A plastic wash tub stands on four of these above a machine's base plate, with its underside 80.5 mm over the plate. From below, an M5 screw comes through the plate and reaches 10.5 mm into the piece. From above, an M5 sealing screw passes the tub's 3 mm floor and reaches 9 mm in; its head is 9.5 mm across and squeezes a rubber ring onto the floor. Tub and trapped water weigh up to 6 kg, and drips of deionised water are possible. 320 are needed a year.

The seal decides the diameter. The floor is soft plastic, so it must be backed wherever the 9.5 screw head presses on it. A 12.7 bar does that: inside its chamfer the end is flat over 11.7, with 1.1 to spare all round.

The length is 80.5, faced at both ends so that four of them hold the tub level and flat. Each end is tapped M5, 15 deep, more than either screw needs, so neither bottoms before it clamps. The two threads leave 50 mm of solid bar between them. The weight, about 15 N on each, is no load for it.

303 stainless stands the drips and turns and taps easily. It comes as 12.7 bar, so the outside needs only a 0.5 chamfer at each end. Both ends are alike, and it can't be fitted upside down.

CAD program (build123d, mm):

```python
"""Pillar."""

import itertools
from build123d import *

AXES = {"X": (1, 0, 0), "Y": (0, 1, 0), "Z": (0, 0, 1)}
PLATE = 9.53
TAP_DEPTH = {3: 10, 4: 14, 5: 15, 6: 17}
LEAD_IN = 0.5
WAIST_Z = 680
SCRUB_Z = WAIST_Z + PLATE
TUB_Z = 770
PILLAR_D = 12.7


def circles(d, centres=((0, 0),)):
    with BuildSketch() as sketch:
        with Locations(*centres):
            Circle(d / 2)
    return sketch.sketch


def outline(points, radius=0):
    clockwise = sum(a[0] * b[1] - a[1] * b[0] for a, b in itertools.pairwise([*points, points[0]])) < 0
    with BuildSketch() as sketch:
        Polygon(*(points[::-1] if clockwise else points), align=None)
        if radius:
            fillet(sketch.vertices(), radius)
    return sketch.sketch


def pad(sketch, axis, span, mode=Mode.ADD):
    plane = {"X": Plane.YZ.offset(span[0]), "Y": Plane.XZ.offset(-span[0]), "Z": Plane.XY.offset(span[0])}[axis]
    extrude(plane * sketch, span[1] - span[0], dir=AXES[axis], mode=mode)


def pocket(sketch, axis, span):
    pad(sketch, axis, span, Mode.SUBTRACT)


def drill(d, span, centres=((0, 0),), axis="Z"):
    pocket(circles(d, centres), axis, span)


def turned(points, mode=Mode.ADD):
    """Revolves an outline of (radius, z)."""
    revolve(Plane.XZ * outline(points), Axis.Z, mode=mode)


def shaft(d, span, edge=0.3):
    low, high = span
    turned([(0, low), (d / 2 - edge, low), (d / 2, low + edge), (d / 2, high - edge), (d / 2 - edge, high), (0, high)])


height = TUB_Z - SCRUB_Z
with BuildPart() as part:
    shaft(PILLAR_D, (0, height), LEAD_IN)
    drill(5, (0, TAP_DEPTH[5]))
    drill(5, (height - TAP_DEPTH[5], height))

result = part.part
```
